A SCARA robot's outer arm hangs 170 mm below a flange at the elbow, and this column joins the two. With the arm's seat as zero, the seat is a recess 92 mm wide and 1.5 mm deep; eight M5 screws come up through it on an 82 mm circle, 8.5 mm past the seat, and a 4 mm dowel on the same circle sets the angle. At 170 mm the flange has a 72 mm spigot, 3 mm long, and eight M4 screws on an 82 mm circle that reach 9 mm down. Eight more screws inside the flange, with heads out to 53 mm across, must be driven from below through the column, and a 15 mm cable bundle runs down it. It carries 56 N m of torque and up to 187 N m of tilting. Annual quantity: 400.

Thick-walled 6061 tube is close to the finished shape, so little is turned away. The outside and the upper seat are turned in one chucking, which keeps the flange in line with the column.

The screws settle the wall. With M5 threads on an 82 mm circle, an outside of 92 mm and a bore of 70 mm leave 2.5 mm outside the thread and 3.5 mm inside it. The bore also clears the 53 mm ring of screw heads and the driver.

The upper end is opened to 72 mm for 4 mm, 1 mm deeper than the spigot, so the faces meet first. Threads at both ends are 12 mm deep. At the upper seat, tilting gives 187,000 / 47,800 = 3.9 MPa, so strength is no concern.

The model, in CadQuery:

```python
"""Elbow tube."""

import math
import cadquery as cq

Z_INNER = 357
Z_OUTER = 77
FIT = 0.03  # comes off every pilot
LEAD = 0.5  # lead-in chamfer
PRESS = 0.02  # holes for pressed pins are reamed so much under
PITCH = {4: 0.7, 5: 0.8}
DOWEL_D = 4


def circle_of(pcd, count, start=0):
    turns = [math.radians(start + 360 * k / count) for k in range(count)]
    return [(pcd / 2 * math.cos(t), pcd / 2 * math.sin(t)) for t in turns]


ELBOW_GEAR_OUT = 30.5
JOINT_PCD, JOINT_RECESS = 82, 1.5
JOINT_SCREWS, JOINT_DOWEL = circle_of(JOINT_PCD, 8, 22.5), [(-JOINT_PCD / 2, 0)]
BEAM_H = 60
TUBE_FLANGE_H = 21
TUBE_D, TUBE_BORE = 92, 70
TUBE_SEAT, TUBE_SEAT_H = 72, 4
TUBE_H = Z_INNER - ELBOW_GEAR_OUT - TUBE_FLANGE_H - Z_OUTER - BEAM_H + JOINT_RECESS


def turn_body(outside, inside):
    """Both profiles run upward."""
    points = [(d / 2, z) for d, z in outside + inside[::-1]]
    return cq.Workplane("XZ").polyline(points).close().revolve(360, (0, 0), (0, 1))


def drill(body, spots, d, z0, z1):
    holes = cq.Workplane("XY", origin=(0, 0, min(z0, z1))).pushPoints(spots).circle(d / 2).extrude(abs(z1 - z0))
    return body.cut(holes)


def drilled_depth(size, depth):
    return depth + 3.5 * PITCH[size]


def tap_blind(body, spots, size, z, depth):
    """A thread from the face at z; a positive depth goes up."""
    body = drill(body, spots, size - PITCH[size], z, z + math.copysign(drilled_depth(size, abs(depth)), depth))
    return drill(body, spots, size, z, z + depth)


def barrel(d, h):
    return [(d - FIT - 2 * LEAD, 0), (d - FIT, LEAD), (d - FIT, h - LEAD), (d - FIT - 2 * LEAD, h)]


TUBE_OUTSIDE = barrel(TUBE_D, TUBE_H)
TUBE_INSIDE = [(TUBE_BORE + 2 * LEAD, 0), (TUBE_BORE, LEAD), (TUBE_BORE, TUBE_H - TUBE_SEAT_H), (TUBE_SEAT, TUBE_H - TUBE_SEAT_H),
               (TUBE_SEAT, TUBE_H - LEAD), (TUBE_SEAT + 2 * LEAD, TUBE_H)]
TUBE_THREAD, DOWEL_DEPTH = 12, 6

tube = turn_body(TUBE_OUTSIDE, TUBE_INSIDE)
tube = tap_blind(tube, JOINT_SCREWS, 5, 0, TUBE_THREAD)
tube = tap_blind(tube, JOINT_SCREWS, 4, TUBE_H, -TUBE_THREAD)
tube = drill(tube, JOINT_DOWEL, DOWEL_D - PRESS, 0, DOWEL_DEPTH)

result = tube
```
